Under the chin of a robot's tilting head is a slot in which the neck swings. Seen from the front it looks open, and fingers find it. A part is needed that covers the front of the slot.

- Datum: the rear face of the head's front wall, and the chin's lower edge.
- The slot is 75.5 mm wide and starts at that wall.
- The wall's rear face is free and flat for 25 mm above the chin's edge, and is there to fix the part to.
- The neck's front comes within 32 mm of the datum face when the head looks fully down. It is about 61 mm away when the head looks fully up.
- With the head fully down, the chin stops 9 mm above the robot's body. A finger caught there must be able to push the part out of its way.
- It is touched and wiped daily, indoors.
- 1,500 a year.

A rigid lid would turn the 9 mm gap into a hard edge, so the part has to be rubbery. I mould it in TPE, 2 mm thick at the wall; the mould's draft thins the tongue to 1.4 mm at its free end.

Its section is an L. An upright foot, 12 mm high, is bonded to the back of the front wall and gives the glue a broad face, because a tongue pushed up loads it in peel at its lower edge as well as in shear. From its lower edge a tongue runs back under the chin. Only the foot is held, so a finger from below folds the tongue up into the head.

The tongue ends 26 mm behind the wall. That stays about 6 mm clear of the neck when the head looks fully down, so nothing rubs. The price is a gap of some 35 mm behind it when the head looks up.

At the wall the flap is 75 mm wide, a quarter of a millimetre short of the slot at each side; the draft widens that gap to some 0.6 mm at the tongue's end. A 1 mm radius in the inner corner keeps it from tearing when a finger or a cloth drags the tongue down; the fold upward only squeezes that corner.

The part in build123d (millimetres):

```python
"""Chin flap. Bonded behind the head's front wall. It folds under a finger when the head looks down.

The origin is the screen's centre, on the head's front face: x right, y up, z out of the face.
The wall's rear face lies at z = -4, the chin's lower edge at y = -121.
"""

from build123d import *

DOWN = (0, 0, -1)
HEAD_CHIN = -121
BEZEL_FRONT = 4
NECK_SLOT, NECK_SLOT_FRONT = 76, 30
FLAP_T, FLAP_FOOT = 2, 12  # a soft flap closes the slot in front of the neck

with BuildPart() as flap:
    with BuildSketch(Plane.XY.offset(-BEZEL_FRONT)):
        with Locations((0, HEAD_CHIN + 0.8)):
            Rectangle(NECK_SLOT - 1, FLAP_FOOT, align=(Align.CENTER, Align.MIN))
    extrude(amount=FLAP_T, dir=DOWN, taper=0.7)
    with BuildSketch(Plane.XY.offset(-BEZEL_FRONT)):
        with Locations((0, HEAD_CHIN + 0.8)):
            Rectangle(NECK_SLOT - 1, FLAP_T, align=(Align.CENTER, Align.MIN))
    extrude(amount=NECK_SLOT_FRONT - BEZEL_FRONT, dir=DOWN, taper=0.7)
    fillet(flap.edges().filter_by(Axis.X).sort_by_distance((0, HEAD_CHIN + 0.8 + FLAP_T, -BEZEL_FRONT - FLAP_T))[0], FLAP_T / 2)

result = flap.part
```
